We need the rear housing of a rack console. It holds supply, inlet and connector board: 30 W, no fan, 40 °C.

Datum: centre plane x = 0, front ears y = 0, underside z = 0.

- Rests at z = 1.52 on lips from x = ±183 outward, y 474 to 684; M4 studs at x ±190, y 485 and 676.
- Slides move outside x = ±203, up to z = 21, y = 684.
- Covers lie on it at z = 42: M3 screws at (±184, 521.5 and 641.5) and (±194, 505.5 and 657.5). A cover's flange, with its own nuts, lies inside the rear wall down to z = 31.2: M3 screws through the wall at x −125 and 40, z 36.3.
- Supply, 99 x 82 x 30: M3 at x −92 and −18, y 554 and 616.
- Board, top at z = 11.1: holes at x 55 and 155, y 631 and 679. Rear sockets: DVI x 82, USB x 117 and 138.
- C14 inlet: x −160, z 22.5.
- Front: cable bracket screws at x 126 and 144, z 14; harness with fitted plugs at x 135, z 31.

Rear limit y = 690. Yearly: 3,000.

The box must fill the space between two moving slides and give every unit in it a fixing. I punch and fold it from one blank of 1.21 DC01 steel, powder-coated, with bare lands at the earth studs. The sides stand at x = ±201, 2 mm clear of the slides.

Two rims, 23 wide, fold inward at the top and take the nuts for the covers' eight screws from above. The two screws through the rear wall have their nuts in the cover's flange. The rear wall is wider than the box, to ±214, so that it also covers most of the slides' ends. The sides end 0.2 in front of it, and take the push when a plug goes in.

The harness comes with its plugs on, so it can't be threaded through a hole. Its 16 mm hole is open to the top by a 10 mm slot, and the harness is laid in. For the heat there are 84 holes of 4 mm in the front wall and 84 in the rear, so that air can pass through. The supply's screws are countersunk into the floor from below.

The model, in CadQuery:

```python
"""Box."""

import math
import cadquery as cq

T = 1.21
RAIL_T = 1.52
BEND_R = 0.8
K = T + BEND_R
M3_CLEAR, M4_CLEAR, CLINCH_D, SINK_D, BOARD_T = 3.4, 4.5, 4.2, 5.2, 1.6
HEIGHT = 43.2
TRAY_X = 203
BOX_X = TRAY_X - 2
BOX_Y = (474, 689)
BOX_Z = RAIL_T
BOX_MID, BOX_STUDS = sum(BOX_Y) / 2, [(190, y) for y in (485, 676)]
SEAM_X = 189
RIM = (23, 170)
WING_SCREWS, COVER_SCREWS = ([(SEAM_X + x, BOX_MID + s * y) for s in (-1, 1)] for x, y in ((5, 76), (-5, 60)))
APRON_SCREWS = [(x, 36.3) for x in (-125, 40)]
REAR_X, CORD_TIE = 214, (-207.5, 22.5)  # a tie through this slot holds the mains cord
SUPPLY_AT = (-55, 585)
SUPPLY_HOLES = [(x, y) for x in (-37, 37) for y in (-31, 31)]
INLET_X, INLET_Z, INLET_CUT, INLET_SCREW = -160, 22.5, (27.5, 32), 20  # IEC 60320 C14
EARTH_AT = [(-160, 615), (-160, 590), (160, 540)]
PORT_POST = 8
PORT_HOLES = [(x, y) for x in (55, 155) for y in (631, 679)]
PORT_Z, DVI_X, USB_PORTS = BOX_Z + PORT_POST + BOARD_T, 82, (117, 138)
DVI_Z = PORT_Z + 5
DVI_SHELL = (24, 8)
JACK_PITCH = 32
VENTS, VENT_D = [(x, z) for x in range(-120, 21, 7) for z in (9, 15, 21, 27)], 4
ARM_X = 135
ARM_SCREWS = [(ARM_X + x, 14) for x in (-9, 9)]
BOX_GROMMET = (ARM_X, 31)
TIE_SLOT = (10, 4)
X, Y, Z = cq.Vector(1, 0, 0), cq.Vector(0, 1, 0), cq.Vector(0, 0, 1)
SIDES = (-1, 1)


def span(face, x0, x1, y0, y1, depth):
    """A plate between two x and two y of a workplane."""
    return face.moveTo(x0, y0).rect(x1 - x0, y1 - y0, centered=False).extrude(depth)


def flange(middle, length, back, way, height):
    """A square bend and its leg: middle is halfway along its outer corner, the sheet lies toward back, the leg points along way."""
    along = back.cross(way)
    start = cq.Vector(*middle) - along * (length / 2)
    outer, inner = K - K * math.sqrt(0.5), K - BEND_R * math.sqrt(0.5)
    return (
        cq.Workplane(cq.Plane(origin=start, xDir=back, normal=along))
        .moveTo(K, 0)
        .threePointArc((outer, outer), (0, K))
        .lineTo(0, height)
        .lineTo(T, height)
        .lineTo(T, K)
        .threePointArc((inner, inner), (K, T))
        .close()
        .extrude(length)
    )


def pierce(face, points, d, depth=T):
    """Pins for holes through a sheet, from the face that the points lie on."""
    return face.pushPoints(points).circle(d / 2).extrude(depth)


def both_sides(points):
    return [(s * x, y) for s in SIDES for x, y in points]


(front, rear), top = BOX_Y, HEIGHT - T
floor_face = cq.Workplane("XY", origin=(0, 0, BOX_Z))
rim_face = cq.Workplane("XY", origin=(0, 0, top))
side_face = cq.Workplane("YZ", origin=(BOX_X, 0, 0))
front_face = cq.Workplane("XZ", origin=(0, front, 0))
rear_face = cq.Workplane("XZ", origin=(0, rear, 0))

side = (
    flange((BOX_X, BOX_MID, BOX_Z), rear - front - 2 * K, -X, Z, top - BOX_Z - K)
    .union(flange((BOX_X, BOX_MID, top), RIM[1], -Z, -X, RIM[0]))
    .union(span(side_face, BOX_MID, rear - T - 0.2, BOX_Z + K + 2, top - K, -T))
)
box = (
    span(floor_face, K - BOX_X, BOX_X - K, front + K, rear - K, T)
    .union(side)
    .union(side.mirror("YZ"))
)
for y, inward in ((front, Y), (rear, -Y)):
    box = box.union(flange((0, y, BOX_Z), 2 * (BOX_X - K), inward, Z, top - BOX_Z))
# the rear wall bears on the ends of the sides
box = box.union(span(rear_face, -REAR_X, REAR_X, BOX_Z + K + 2, top, T))

box = box.cut(pierce(front_face, VENTS, VENT_D, -T)).cut(pierce(rear_face, VENTS, VENT_D))
supply_face = cq.Workplane(cq.Plane(origin=(*SUPPLY_AT, BOX_Z), xDir=(1, 0, 0), normal=(0, 0, -1)))
box = box.copyWorkplane(supply_face).pushPoints(SUPPLY_HOLES).cskHole(M3_CLEAR, SINK_D, 90, T)
box = (
    box.cut(pierce(rim_face, both_sides(WING_SCREWS + COVER_SCREWS), CLINCH_D, -T))
    .cut(pierce(floor_face, PORT_HOLES, CLINCH_D))
    .cut(pierce(floor_face, both_sides(BOX_STUDS), M4_CLEAR))
    .cut(pierce(floor_face, EARTH_AT, 4))  # the lands round the earth studs are masked and stay bare
    .cut(pierce(front_face, ARM_SCREWS, CLINCH_D, -T))
    .cut(pierce(rear_face, [(INLET_X + s * INLET_SCREW, INLET_Z) for s in SIDES], CLINCH_D))
    .cut(pierce(rear_face, APRON_SCREWS, M3_CLEAR))
    .cut(pierce(rear_face, [(DVI_X + s * JACK_PITCH / 2, DVI_Z) for s in SIDES], 3.2))
)

# the finished harness is laid in from above
box = box.cut(pierce(front_face, [BOX_GROMMET], 16, -T)).cut(
    span(front_face, ARM_X - 5, ARM_X + 5, BOX_GROMMET[1], BOX_GROMMET[1] + HEIGHT, -T)
)

box = (
    box.cut(rear_face.pushPoints([(INLET_X, INLET_Z)]).rect(*INLET_CUT).extrude(T))
    .cut(rear_face.pushPoints([CORD_TIE]).slot2D(*TIE_SLOT, 90).extrude(T))
    .cut(rear_face.pushPoints([(DVI_X, DVI_Z)]).rect(DVI_SHELL[0] + 1, DVI_SHELL[1] + 1).extrude(T))
)
for x, w, h in zip(USB_PORTS, (13, 15.5), (11.5, 8)):  # USB-B for the keyboard, USB-A for the pass-through
    box = box.cut(span(rear_face, x - w / 2, x + w / 2, PORT_Z - 0.5, PORT_Z + h, T))

result = box
```
